Service staff reach an incubator's mains power supply through an opening in the cabinet's right side, 276 mm long and 48 mm high, centred 225 mm behind the front and 66 mm above the bench. The cover for it, 3,000 a year, lies on the outside of that side panel, where M4 threads wait 78 and 372 mm behind the front at 64 mm height, and may not reach below the cabinet's underside at 25 mm. It must come off only with a tool, keep fingers from live parts, have a protective earth, and bear wiping with 70 % ethanol.

A flat plate is enough here, because the side panel supports it all round and only 48 mm of its height is unsupported. It is 1 mm DC01 steel, laser cut and powder coated, with no bends.

At 312 x 79 mm it overlaps the opening by 18 mm at each end, 17 mm below and 14 mm above, so no gap leads straight to the live parts. Its lower edge is flush with the cabinet's underside.

Two screws in 4.8 mm holes hold it, each 9 mm from an end. Paint would insulate the plate from the cabinet, so each screw has a toothed washer that cuts through to the steel and earths it.

The plate stands proud of the side panel, where hands and cloths pass. Its corners are therefore rounded to 4 mm and its edges broken 0.3 mm.

CAD program (build123d, mm):

```python
"""Hatch."""

from build123d import *

SHEET = 1
HALF = 240
BOTTOM = 25
EDGE_BREAK = 0.3  # on the cut edges of the outer panels
HATCH_Y, HATCH_LENGTH, HATCH_HEIGHT = 225, 312, 79
CLEAR = 4.8


def facing(way, *points):
    """Places on a face, their z pointing out of it."""
    return [Plane(point, x_dir=(0, 1, 0) if way[0] else (1, 0, 0), z_dir=way).location for point in points]


def on_side(side, *points, x=HALF):
    return facing((side, 0, 0), *[(side * x, y, z) for y, z in points])


def pairs(middles, pitch):
    return [middle + side * pitch / 2 for middle in middles for side in (-1, 1)]


HATCH_SCREWS = on_side(1, *[(y, 64) for y in pairs([HATCH_Y], 294)])
CUT = Mode.SUBTRACT


def holes(places, d, reach=4):
    with Locations(*places):
        Cylinder(d / 2, 2 * reach, mode=CUT)


def pad(plane, width, height, corner, depth, draft=0, mode=Mode.ADD):
    """A rounded rectangle on a plane, extruded."""
    with BuildSketch(plane, mode=Mode.PRIVATE) as outline:
        RectangleRounded(width, height, corner)
    extrude(outline.sketch, depth, taper=draft, mode=mode)


def break_edges(sheet, t, size):
    """Chamfers the outline and the openings of a sheet, on both sides; the holes for screws and clinch nuts stay square."""
    across = lambda edge: abs(edge.length - t) < 0.01
    rims = sheet.faces().filter_by(lambda face: any(map(across, face.edges())))
    if size:
        chamfer([edge for edge in rims.edges() if not (across(edge) or edge.is_closed)], size)


edge = EDGE_BREAK

with BuildPart() as hatch:
    pad(Plane.YZ.offset(HALF).shift_origin((HALF, HATCH_Y, BOTTOM + HATCH_HEIGHT / 2)), HATCH_LENGTH, HATCH_HEIGHT, 4, SHEET)
    holes(HATCH_SCREWS, CLEAR)
    break_edges(hatch, SHEET, edge)

result = hatch.part
```
